Two children may play in one room, so their infrared remotes have a two-position channel switch. This knob lets a finger move it through the side of the case; 200,000 are needed each year.

Datum: the inner face of the side wall, at the slot's centre, with the knob at mid travel. The wall is 1.5 mm thick and leans by 2.5°. Its slot is 4.1 long and 2.2 wide, with round ends. The switch's lever lies 3.4 mm further toward the remote's base, at the same height. It is 2 mm along the travel and 1.5 across, comes to 0.23 from the wall, and moves 2 mm with about 2 N, snapping into each end. The switch's body begins 2.23 from the wall. A notch in the board leaves 7.1 mm toward the base and 4.8 toward the tip.

The knob is laid against the wall first. The board then brings the switch in from the back of the remote, at right angles to the travel.

Lever and slot are 3.4 mm apart, so the knob is a flat plate that joins them: 9.1 mm long, 3.8 wide and 1.1 thick. With 1 mm of travel each way it keeps 0.4 clear of the board at both ends. It covers the slot, except that the edge of the lever's notch shows in it at the tip's end of travel.

A round nub, 2 mm across, passes through the slot and stands about 0.5 proud, enough for a fingertip and little enough not to be knocked. The slot lets it move 2.1. Less 0.2 of play at the lever that is 1.9, so the case takes a hard push, and the switch snaps home by itself.

At the lever the plate has a notch 2.2 wide, open toward the back of the remote, since the switch arrives from there. Its mouth is chamfered. Round the notch the plate is 0.7 thicker, for more hold on the lever, and still 0.3 clear of the switch's body.

It is a simple ABS moulding, with plate and fork in one half of the mould.

CAD program (CadQuery, mm):

```python
"""Channel knob. x runs toward the remote's tip, y toward its back. z = 0 slides on the inside of the case, and lies 0.13 inside the brief's datum, as the wall leans; its nub stands out, and its fork straddles the switch's lever, which enters from +y."""

from math import asin, atan2, cos, degrees, hypot, radians, tan
import cadquery as cq

DRAFT = 1  # only the default of lean(); the knob's own walls are straight
RIB = 1.1  # thickness of the plate
LEAD_IN = 0.3  # at the mouth of seats and pockets
LEVER_PLAY = 0.2  # between a slide switch's lever and its knob
CHANNEL_SWITCH = (8.6, 4.4, 4.5, 2, 2)
LEVER = (2, 1.5)
CHEESE_L = 54
CHEESE_W = 50
TIP_R = 3.4
CORNER_R = 6.3
CORNER_Y = 9.2
CHEESE_DRAFT = 2.5
CASE_WALL = 1.5
BACK_T = 1.2
SIDE_ANGLE = degrees(atan2(CHEESE_L - TIP_R - CORNER_Y, CHEESE_W / 2 - CORNER_R) - asin((CORNER_R - TIP_R) / hypot(CHEESE_L - TIP_R - CORNER_Y, CHEESE_W / 2 - CORNER_R)))
CHANNEL_NUB = 2
CHANNEL_PLATE = (-5.7, 3.4, 3.8, RIB)  # its ends from the nub, width and thickness
CHANNEL_OFFSET = -3.4  # from the nub to the lever, which lies in a notch of the plate: the switch's legs stay clear of the keys
CHANNEL_FORK = 0.7
REMOTE_BOARD_Z = 9.8


def lean(height, draft=DRAFT):
    return height * tan(radians(draft))


LEFT_WALL = (CHEESE_L - TIP_R) * cos(radians(SIDE_ANGLE)) + TIP_R
CHANNEL_Z = REMOTE_BOARD_Z - CHANNEL_SWITCH[1] / 2


def left_wall(z):
    return LEFT_WALL - lean(z - BACK_T, CHEESE_DRAFT)


KNOB_Y = left_wall(CHANNEL_Z + CHANNEL_PLATE[2] / 2) - CASE_WALL - 0.05  # outer face of the channel knob's plate
CHANNEL_REACH = left_wall(CHANNEL_Z) + 0.5 - KNOB_Y

rear, front, wide, thick = CHANNEL_PLATE
plate = cq.Workplane("XY").center((rear + front) / 2, 0).rect(front - rear, wide).extrude(-thick)
nub = cq.Workplane("XY").circle(CHANNEL_NUB / 2).extrude(CHANNEL_REACH).faces(">Z").edges().fillet(0.4)
fork = (
    cq.Workplane("XY", origin=(CHANNEL_OFFSET, 0, -thick))
    .rect(2 * (CHANNEL_OFFSET - rear), wide)
    .extrude(-CHANNEL_FORK)
)
notch = (
    cq.Workplane("XY")
    .box(LEVER[0] + LEVER_PLAY, wide, 2 * wide, centered=(True, False, True))
    .translate((CHANNEL_OFFSET, -(LEVER[1] + LEVER_PLAY) / 2, 0))
)
knob = (
    plate.union(nub)
    .union(fork)
    .cut(notch)
    .edges("|Z")
    .edges(">Y")
    .filter(lambda edge: abs(edge.Center().x - CHANNEL_OFFSET) < LEVER[0])
    .chamfer(LEAD_IN)
)

result = knob
```
